An array loudspeaker has a steel post at each front corner. This part ties post to plywood side and carries the grille.

Datum: the post's inner face, cabinet front plane and mid-height.

- Post: 30 mm deep, M5 screws 15 mm back at two heights near the top, 118 and 102 mm, and one at −102 mm. Left and right posts are alike.
- Ball-lock pins, 8 mm, cross at 15 mm back and ±134 mm. Their balls open 5 mm inside the post's inner face.
- Side: M5 screws 50 mm back at 0 and ±95 mm. From 33 mm back, top and bottom panels leave ±126 mm. The baffle's face is 60 mm back.
- Grille: 1.5 mm sheet on the front plane; M4 screws 23 mm inward, ±123 mm. Its top and bottom edges fold back 32 mm and leave ±142 mm.
- A 260 mm round woofer, centred 135 mm inward, goes in from the front.
- The cabinet tilts back 10 degrees about the lower pins. The post below rises 6 mm past the joint at −150 mm.
- 0.6 kN fore and aft; 2,400 a year.

Post, side and grille meet at a corner, so this is a bent angle: 4 mm S235, laser-cut, bent, drilled, tapped and powder coated. Four millimetres hold five turns of M5 thread, yet stay within the pin's 5 mm, so no loose nuts are needed.

The long leg lies on post and side and reaches 59 mm back. Behind the post it is 283 mm long; further back it drops to 248 mm, to fit between the top and bottom panels.

A full-length front leg would block the woofer, so only two tabs remain, each 47 mm long and 32 mm wide. The woofer passes between them with almost 10 mm to spare at their corners. The tabs reach past the inner post screws, which leaves 5.8 mm of steel beside those threads.

The rear corners of both ends are rounded to 6 mm, because a square one could, with a little side play, swing down on to the post below near full tilt.

The plate is the same upside down, with a spare thread at one end, so one part serves left and right.

The model, in FreeCAD:

```python
"""Element post plate.

x runs back from the grille's rear face, 1.5 mm behind the cabinet's front plane;
y runs inward from the post's inner face, z up from mid-height.
"""

import math

import FreeCAD as App
import Part
from FreeCAD import Vector

WIDTH = 670
SHELL_Y = 33  # the wood begins 3 behind the steel posts, clear of the post below at full splay
EL_PITCH = 300
GRILLE_T = 1.5
GRILLE_SCREW_X = 297
EL_GRILLE_SCREWS = (-123, 123)
POST_W = 15
POST_DEEP = 30
PIN_HOLE = 8.2
PIN_Y, PIN_IN = POST_DEEP / 2, 16  # the pins lie PIN_IN off the joint between two cabinets
POST_BOLTS = (32, 48)  # below that joint
PLATE_T, PLATE_BEND, PLATE_FLANGE, PLATE_BACK, PLATE_TAB = 4, 5, 32, 59, 47  # the tabs reach past the posts' inner bolts
PLATE_END_R = 6  # at full tilt the plate's rear corner clears the post below, even with side play
SIDE_BOLT_Y = 50
EL_SIDE_BOLTS = (-95, 0, 95)
POST_X = WIDTH / 2 - POST_W  # inner face


def bent_angle(t, radius, long, short, half_length):
    """Bent angle along z: outer corner on the origin, legs along +x and +y."""
    z = -half_length
    c = radius + t  # centre of both bend arcs, in x and y
    inner_mid = c - radius * math.sqrt(0.5)
    outer_mid = c - (radius + t) * math.sqrt(0.5)
    leg_x = Part.makePolygon([Vector(c, 0, z), Vector(long, 0, z), Vector(long, t, z), Vector(c, t, z)])
    inner_bend = Part.Arc(Vector(c, t, z), Vector(inner_mid, inner_mid, z), Vector(t, c, z)).toShape()
    leg_y = Part.makePolygon([Vector(t, c, z), Vector(t, short, z), Vector(0, short, z), Vector(0, c, z)])
    outer_bend = Part.Arc(Vector(0, c, z), Vector(outer_mid, outer_mid, z), Vector(c, 0, z)).toShape()
    profile = Part.Wire(leg_x.Edges + [inner_bend] + leg_y.Edges + [outer_bend])
    return Part.Face(profile).extrude(Vector(0, 0, 2 * half_length))


def plate_ends(pitch):
    """Half lengths of a post plate: behind the post, and inside the shell."""
    return pitch / 2 - 8.5, pitch / 2 - 26


def bent_plate(pitch, tabs):
    """Ties a post to the side and carries the grille."""
    end, inner = plate_ends(pitch)
    plate = bent_angle(PLATE_T, PLATE_BEND, PLATE_BACK - GRILLE_T, PLATE_FLANGE, end)
    end_x = SHELL_Y - 2 - GRILLE_T
    for k in (-1, 1):
        plate = plate.cut(Part.makeBox(40, 40, 40, Vector(end_x, -20, k * (inner + 20) - 20)))
    if tabs:  # the woofer passes between them
        gap = end - PLATE_TAB
        plate = plate.cut(
            Part.makeBox(5 * PLATE_T, 2 * PLATE_FLANGE, 2 * gap, Vector(-2.5 * PLATE_T, -PLATE_FLANGE, -gap))
        )
        # rear corners of both ends
        corners = [
            e
            for e in plate.Edges
            if abs(e.CenterOfMass.x - end_x) < 1e-4 and abs(abs(e.CenterOfMass.z) - end) < 1e-4
        ]
        plate = plate.makeFillet(PLATE_END_R, corners)
    return plate


def plate_taps(pitch, side_bolts):
    return [(PIN_Y, k * (pitch / 2 - d)) for k in (-1, 1) for d in POST_BOLTS] + [(SIDE_BOLT_Y, z) for z in side_bolts]


pitch = EL_PITCH
side_bolts = EL_SIDE_BOLTS
grille_screws = EL_GRILLE_SCREWS
tabs = True

depth = PLATE_T + 1
pin_holes = [
    Part.makeCylinder(
        PIN_HOLE / 2, 2 * depth, Vector(PIN_Y - GRILLE_T, -depth, k * (pitch / 2 - PIN_IN)), Vector(0, 1, 0)
    )
    for k in (-1, 1)
]
tap_holes = [
    Part.makeCylinder(2.5, 2 * depth, Vector(y - GRILLE_T, -depth, z), Vector(0, 1, 0))
    for y, z in plate_taps(pitch, side_bolts)
]
grille_holes = [
    Part.makeCylinder(2, 2 * depth, Vector(-depth, POST_X - GRILLE_SCREW_X, z), Vector(1, 0, 0))
    for z in grille_screws
]

result = bent_plate(pitch, tabs).cut(pin_holes + tap_holes + grille_holes)
Part.show(result)
```
